The rotor of a 5 bar vane motor gives 0.09 N m at stall, runs at up to 30,000 rpm and drives three planets directly. Datum is the cylinder's front face; the cylinder is 24 mm long, with a 14 mm bore 0.9 mm above the rotor's axis. Ahead lie a 1.06 mm spacer, a 6 mm bearing bore (1.04 to 6.04 mm), a fixed ring (6 to 10) with a 6 mm hole, widened to 9 mm from 6 to 7, and the planets (10.1 to 16.1): 12 teeth, module 0.4, 25 degrees, on a 4.8 mm radius, for a 4:1 drive in a 36-tooth ring. Behind lie a 5.8 mm hole (24 to 25) and a 4 mm bearing bore (25.24 to 29.24). Five vanes, 1.4 x 3.9 x 23.9 mm, have inner edges flat for 11.5 mm, then curving outwards at 16 mm radius. A 1.3 mm spring enters each by 1.2 mm and needs 2 mm of length. Volume: 1,500 a year.

Sun gear and rotor are one piece, because a joint would hardly fit through the 6 mm hole. It is turned from 31CrMoV9, hobbed, slotted, nitrided and ground; nitriding moves the slotted body little.

The body is 12.1 mm across, which leaves 0.05 mm to the bore at the bottom, and 23.96 mm long, for 0.02 mm at each end. A grinding wheel can't leave a sharp corner between the front journal and the body. A radius of only 0.1 mm would hold the square-edged spacer about 0.07 mm off the body, and the rotor would rub at the rear. So this corner has an undercut 0.3 mm wide and 0.1 mm deep, into both journal and body. So has the corner between the body and the 5.7 mm shoulder behind it: a 0.2 mm radius there would stand 0.07 mm off the body at the edge of the 5.8 mm hole, and rub. Both undercuts end 0.2 mm up the body's face; at the front, 0.3 mm would break into the slots. The 12-tooth sun is 5.6 mm over its tips and passes the ring. A 3.7 mm neck behind it, 4 mm long, lets a 16 mm hob run out; a 25 mm hob would cut 0.3 mm into the front journal.

The slots are 1.5 mm wide, with floors 2 mm from the axis. A 32 mm saw leaves their ends rising to about 3.3 mm, clear of the 6 mm journal. A 1.4 mm pocket in each floor goes down to 1.25 mm from the axis. With the vane fully in, the spring then has 2.1 mm; without the pocket it would have less than 1.4. The walls between pockets are thin, about 0.3 mm.

The part in build123d (millimetres):

```python
"""Rotor, along z from the sun's front end to the rear; the cylinder's front face is at z = 16.

A wave washer behind the rear bearing pushes it forward through both bearings onto the fixed ring, so that the spacer alone sets its end gaps.
"""

from math import acos, cos, degrees, pi, radians, sin, tan
from build123d import *

EDGE, BREAK = 0.3, 0.15  # chamfers, broken edges
PLAY = 0.04
FRONT_BEARING = (6, 13, 5)  # 686
REAR_BEARING = (4, 9, 4)  # 684
FRONT_JOURNAL_D = FRONT_BEARING[0]
REAR_JOURNAL_D = REAR_BEARING[0]
RING_SHIFT = 0.04  # half a rotor bearing's axial play, which the preload takes up
NOSE_L = 24.5
SPIGOT_L = 9
TAIL_BEARING_SINK = 1
COVER_H = 2
COVER_GAP = 0.3
LOCK_NUT_L = 3.5
MODULE, PRESSURE_ANGLE, BACKLASH = 0.4, 25, 0.04
SUN_TEETH = 12
GEAR_W = 6
GEAR_FLOAT = 0.1
CARRIER_T = 5
CARRIER_COLLAR_L = 0.5
HUB_L = 9.5
HUB_GAP = 0.5
THRUST_L = 4
NECK_D = 3.7
BORE_D, ECCENTRICITY, CYLINDER_L, SEAL_GAP = 14, 0.9, 24, 0.05
ROTOR_D, ROTOR_L = BORE_D - 2 * (ECCENTRICITY + SEAL_GAP), CYLINDER_L - PLAY
VANES, SLOT_W, SLOT_FLOOR_R, SLOT_FLAT_L, SAW_D = 5, 1.5, 2, 11.5, 32
POCKET_D = 1.4
POCKET_FLOOR_R = 1.25
WEB = 1
REAR_HOLE_D = 5.8
WEB_GAP = 0.1
REAR_FLOAT = 0.2
UNDERCUT_W, UNDERCUT_DEPTH, UNDERCUT_RISE = 0.3, 0.1, 0.2  # of the ground corners at the body's ends; the rise, up the body's face, stays below the slots
NOSE_X = COVER_H + COVER_GAP
SEAM_X = NOSE_X + NOSE_L
LOCK_NUT_X = SEAM_X + SPIGOT_L - TAIL_BEARING_SINK
TANG_X = LOCK_NUT_X + LOCK_NUT_L
CARRIER_X = TANG_X + HUB_GAP
RING_X = CARRIER_X + HUB_L
PLANET_X = RING_X + CARRIER_COLLAR_L + CARRIER_T + GEAR_FLOAT
THRUST_X = PLANET_X + GEAR_W + GEAR_FLOAT
FRONT_PLATE_X = THRUST_X + THRUST_L
CYLINDER_X = FRONT_PLATE_X + FRONT_BEARING[2] + WEB
REAR_PLATE_X = CYLINDER_X + CYLINDER_L
REAR_BEARING_X = REAR_PLATE_X + WEB + REAR_FLOAT
ROTOR_WAVE_X = REAR_BEARING_X + REAR_BEARING[2]
ROTOR_X = PLANET_X + GEAR_FLOAT
VANE_X = CYLINDER_X + CYLINDER_L / 2


def steps(z, *lands):
    """A stepped profile that starts at z; each land is (diameter, z of its end)."""
    points = []
    for d, end in lands:
        points += [(d, z), (d, end)]
        z = end
    return points


def chamfered(profile, front=EDGE, rear=EDGE):
    """The profile with its two ends chamfered; negative sizes for a bore."""
    (d0, z0), *middle, (d1, z1) = profile
    start = [(d0 - 2 * front, z0)] * bool(front) + [(d0, z0 + abs(front))]
    return start + middle + [(d1, z1 - abs(rear))] + [(d1 - 2 * rear, z1)] * bool(rear)


def half_section(outside, inside=None):
    inside = inside or [(0, outside[0][1]), (0, outside[-1][1])]
    with BuildSketch(Plane.XZ) as section:
        Polygon(*dict.fromkeys((d / 2, z) for d, z in inside + outside[::-1]), align=None)
    return section.sketch


def polar(r, angle):
    return r * cos(radians(angle)), r * sin(radians(angle))


def flank(teeth, root_d, tip_d, thinning):
    """Three points (radius, angle) of an involute flank, from root or base circle to tip."""
    base_r = MODULE * teeth / 2 * cos(radians(PRESSURE_ANGLE))
    involute = lambda a: tan(a) - a
    half = (pi * MODULE / 2 - thinning) / (MODULE * teeth) + involute(radians(PRESSURE_ANGLE))
    low = max(base_r, root_d / 2)
    return [(r, degrees(half - involute(acos(base_r / r)))) for r in (low, (2 * low + tip_d / 2) / 3, tip_d / 2)]


def toothed(teeth, root_d, tip_d, thinning):
    points = flank(teeth, root_d, tip_d, thinning)
    with BuildSketch() as tooth:
        with BuildLine():
            left = ThreePointArc(*[polar(r, a) for r, a in points])
            right = ThreePointArc(*[polar(r, -a) for r, a in points])
            ThreePointArc(left @ 1, (tip_d / 2, 0), right @ 1)
            Polyline(left @ 0, (0, 0), right @ 0)
        make_face()
    with BuildSketch() as wheel:
        Circle(root_d / 2)
        with PolarLocations(0, teeth):
            add(tooth.sketch)
    return wheel.sketch


def pinion(teeth):
    return toothed(teeth, MODULE * (teeth - 2.5), MODULE * (teeth + 2), BACKLASH)


def pinion_blank(teeth):
    """A gear's blank, whose ends slope back from the root, so that the teeth slide into mesh; the sun takes only the front slope."""
    root_d, tip_d = MODULE * (teeth - 2.5) - BREAK, MODULE * (teeth + 2)
    return [(root_d, 0), (tip_d, EDGE), (tip_d, GEAR_W - EDGE), (root_d, GEAR_W)]


ROTOR_BODY_Z = CYLINDER_X + PLAY / 2 - ROTOR_X
ROTOR_BODY_END = ROTOR_BODY_Z + ROTOR_L
SHOULDER_D = REAR_HOLE_D - WEB_GAP
ROTOR_OUT = [*steps(GEAR_W, (NECK_D, FRONT_PLATE_X - ROTOR_X)),
             *chamfered([*steps(FRONT_PLATE_X - ROTOR_X, (FRONT_JOURNAL_D, ROTOR_BODY_Z - UNDERCUT_W),
                                (FRONT_JOURNAL_D - 2 * UNDERCUT_DEPTH, ROTOR_BODY_Z + UNDERCUT_DEPTH)),
                         (FRONT_JOURNAL_D + 2 * UNDERCUT_RISE, ROTOR_BODY_Z),
                         *steps(ROTOR_BODY_Z, (ROTOR_D, ROTOR_BODY_END)),
                         (SHOULDER_D + 2 * UNDERCUT_RISE, ROTOR_BODY_END),
                         *steps(ROTOR_BODY_END - UNDERCUT_DEPTH, (SHOULDER_D - 2 * UNDERCUT_DEPTH, ROTOR_BODY_END + UNDERCUT_W),
                                (SHOULDER_D, REAR_BEARING_X + RING_SHIFT - ROTOR_X), (REAR_JOURNAL_D, ROTOR_WAVE_X - ROTOR_X))])]
SUN_OUT = [pinion_blank(SUN_TEETH)[0], *steps(EDGE, (MODULE * (SUN_TEETH + 2), GEAR_W))]

with BuildPart() as rotor:
    extrude(pinion(SUN_TEETH), GEAR_W)
    revolve(half_section(SUN_OUT), Axis.Z, mode=Mode.INTERSECT)
    revolve(half_section(ROTOR_OUT), Axis.Z)
    for k in range(VANES):  # sawn slots, whose floors rise clear of the journals, and a pocket in each for the spring
        with BuildSketch(Plane.XZ.rotated((0, 0, k * 360 / VANES))):
            with Locations((SLOT_FLOOR_R + SAW_D / 2, VANE_X - ROTOR_X)):
                SlotCenterToCenter(SLOT_FLAT_L, SAW_D, rotation=90)
        extrude(amount=SLOT_W / 2, both=True, mode=Mode.SUBTRACT)
        with BuildSketch(Plane.YZ.rotated((0, 0, k * 360 / VANES)).offset(POCKET_FLOOR_R)):
            with Locations((0, VANE_X - ROTOR_X)):
                Circle(POCKET_D / 2)
        extrude(amount=SLOT_FLOOR_R, mode=Mode.SUBTRACT)

result = rotor.part
```
